The controller of a clean-room filter fan sits in a round aluminium housing, open at the back. Installers open it on site to connect their cables, then shut it again.

Measured from the housing's rim face, outwards:

- Rim: 236 mm outside, about 218 mm inside, with an O-ring groove between radius 112 and 116 mm.
- The O-ring has to be pressed flat to the rim, for IP54.
- Five M5 threads at radius 123 mm, evenly spaced, in ears that end at radius 129 mm.
- Screw heads inside stand up to 3.6 mm beyond the rim and must stay clear.
- The closed controller passes through a 285 mm opening.
- Air to 40 °C, damp, wiped with dilute alcohol.
- Total fan depth is tight: keep within 20 mm.
- 3,000 covers a year.

The cover has to stay flat on its seal and be opened many times, so it is die cast in A380 and faced where it meets the O-ring. The groove is in the housing, which leaves this face plain.

The middle is a shallow dish. Its floor is 9 mm above the rim, 5.4 mm clear of the screw heads inside, and it is 3 mm thick. The raised wall of the dish also stiffens the cover against bowing between screws. Total height is 12 mm.

The sealing flange runs from radius 108 to 118 mm and is 4 mm thick. Five ears, 5 mm thick, carry 5.5 mm holes outside the seal, so the screws need no seals of their own. They end at radius 129 mm like the housing's and pass the 285 mm opening. Walls and ears have draft for the die.

The part in FreeCAD (millimetres):

```python
"""Cover."""

import math

import FreeCAD as App
import Part
from FreeCAD import Vector

PLATE_R = 111
CASE_R = 118
COVER_SCREWS = [App.Placement(Vector(), App.Rotation(Vector(0, 0, 1), 90 + i * 72))
                * App.Placement(Vector(123, 0, 0), App.Rotation())
                for i in range(5)]
COVER_T = 5


def turned(*corners):
    """A solid of revolution about z from corners (r, z) or (r, z, fillet)."""
    points = [Vector(0, c[0], c[1]) for c in corners]
    section = Part.Face(Part.makePolygon(points + points[:1]))
    solid = section.revolve(Vector(0, 0, 0), Vector(0, 0, 1), 360)
    for r, z, radius in (c for c in corners if len(c) == 3):
        edges = [e for e in solid.Edges
                 if isinstance(e.Curve, Part.Circle)
                 and abs(e.Curve.Radius - r) < 1e-4
                 and abs(e.Curve.Center.z - z) < 1e-4]
        solid = solid.makeFillet(radius, edges)
    return solid


def slot(radius, z):
    """Outline of a screw ear, with the screw at the origin and x pointing outwards."""
    return Part.Wire([
        Part.LineSegment(Vector(-4, -radius, z), Vector(0, -radius, z)).toShape(),
        Part.Arc(Vector(0, -radius, z), Vector(radius, 0, z), Vector(0, radius, z)).toShape(),
        Part.LineSegment(Vector(0, radius, z), Vector(-4, radius, z)).toShape(),
        Part.Arc(Vector(-4, radius, z), Vector(-4 - radius, 0, z), Vector(-4, -radius, z)).toShape(),
    ])


def cover_body():
    cover = turned((PLATE_R - 3, 0), (CASE_R, 0), (CASE_R - 0.15, COVER_T - 1), (PLATE_R, COVER_T - 1, 1.5), (PLATE_R - 2, 12, 5), (0, 12),
                   (0, 9), (PLATE_R - 4.5, 9, 3))
    draft = COVER_T * math.tan(math.radians(3))
    ear = Part.makeLoft([slot(6, 0), slot(6 - draft, COVER_T)], True, True)
    ears = [ear.transformed(p.toMatrix()) for p in COVER_SCREWS]
    return cover.fuse(ears).removeSplitter()


cover = cover_body()
hole = Part.makeCylinder(5.5 / 2, COVER_T + 2, Vector(0, 0, -1))
cover = cover.cut([hole.transformed(p.toMatrix()) for p in COVER_SCREWS])

result = cover
Part.show(result)
```
